This is the foot of a rack for six sample tubes. It joins the rack to a base plate in a humid incubator. Datum: centre of its underside, X along the row, mm.

- Base: four dowels, 3 across and 4 proud, at (±108, ±8). Four M3 screws come up at (±54, ±11) and reach 4 above the base.
- Above: a bar 228 x 31 with R4 corners, its underside 5 over the base. It needs locating on all sides. Two M3 screws come down at (±72, 0) and reach 4 below the bar.
- Conical tube tips hang through at X ±18, ±54, ±90. They are 6 across at the bar and end 1 above the base.
- The rack must drop on by hand, then stand without play.
- Load: 20 N sideways, 64 above the base, anywhere within X ±115.
- Room: 236 x 38.
- 100 a year.

The strip must drop over four dowels easily and then not shift. Its dowel holes are 3.1, which gives an easy fit. From the nearer end an M2 thread, 2.5 above the underside, meets each hole, so a set screw can press on the dowel and take up the play.

It is milled from 6061 flat bar in two set-ups, drilled and tapped from both ends, and anodised. The bar lies in a pocket 1 deep with 0.3 play a side, between fences 1.7 thick. The fences are open at the corners, so no cutter radius meets the bar's corners.

The floor of 5 gives all M3 screws 4 mm of thread. With 20 N at the end, the nearer pair of base screws takes 20 x (115 + 54) / 108 = 31 N. Even if one screw of the pair held the tipping alone, it would carry 31 x 64 / 28.5 = 70 N, which is small for M3. Holes of 8 clear the tube tips by 1 a side.

CAD program (OpenSCAD, mm):

```openscad
// Rack strip.

$fn = 96;
eps = 0.01;

SIDES = [-1, 1];
LEAD = 0.3;  // lead-in on the dowel holes
DOWEL_SLIP = 3.1;
TUBE_PITCH = 36;
CHANNELS = 6;
TUBE_X = [for (k = [0 : CHANNELS - 1]) (k - (CHANNELS - 1) / 2) * TUBE_PITCH];
RACK_R = 4;
STRIP_L = 232;
STRIP_W = 35;
STRIP_T = 6;
STRIP_RIM = 1;
STRIP_PLAY = 0.3;
STRIP_CORNER = 5;
STRIP_TIP_HOLE = 8;
BAR_L = 228;
BAR_W = 31;
BAR_SCREW_AT = [for (s = SIDES) [s * 2 * TUBE_PITCH, 0]];
GUIDE_Y = 8;
STRIP_DOWEL_X = 3 * TUBE_PITCH;
STRIP_DOWEL_AT = [for (s = SIDES, t = SIDES) [s * STRIP_DOWEL_X, t * GUIDE_Y]];
STRIP_SCREW_AT = [for (s = SIDES, t = SIDES) [s * 1.5 * TUBE_PITCH, t * 11]];  // hold the rack down
LOCK_Z = 2.5;

module rounded_rectangle(l, w, r) {
    offset(r) square([l - 2 * r, w - 2 * r], center = true);
}

module hole(d) {
    translate([0, 0, -eps]) cylinder(h = STRIP_T + 2 * eps, d = d);
}

module led_in(d, deep, lead = LEAD) {
    translate([0, 0, -eps]) {
        cylinder(h = deep + eps, d = d);
        cylinder(h = lead + eps, r1 = d / 2 + lead + eps, r2 = d / 2);
    }
}

module strip() {
    difference() {
        linear_extrude(STRIP_T)
            rounded_rectangle(STRIP_L, STRIP_W, RACK_R + (STRIP_W - BAR_W) / 2);

        // four fences round the bar, open at the corners
        translate([0, 0, STRIP_T - STRIP_RIM])
            linear_extrude(STRIP_RIM + eps) {
                square([BAR_L + 2 * STRIP_PLAY, BAR_W + 2 * STRIP_PLAY], center = true);
                for (s = SIDES, t = SIDES)
                    translate([s * BAR_L / 2, t * BAR_W / 2])
                        square(2 * STRIP_CORNER, center = true);
            }

        for (x = TUBE_X)
            translate([x, 0, 0]) hole(STRIP_TIP_HOLE);

        for (p = concat(BAR_SCREW_AT, STRIP_SCREW_AT))
            translate(p) hole(3);

        for (p = STRIP_DOWEL_AT)
            translate(p) led_in(DOWEL_SLIP, STRIP_T);

        for (p = STRIP_DOWEL_AT)
            translate([p[0], p[1], LOCK_Z])
                rotate([0, sign(p[0]) * 90, 0])
                    cylinder(h = STRIP_L / 2 - STRIP_DOWEL_X + eps, d = 2);
    }
}

strip();
```
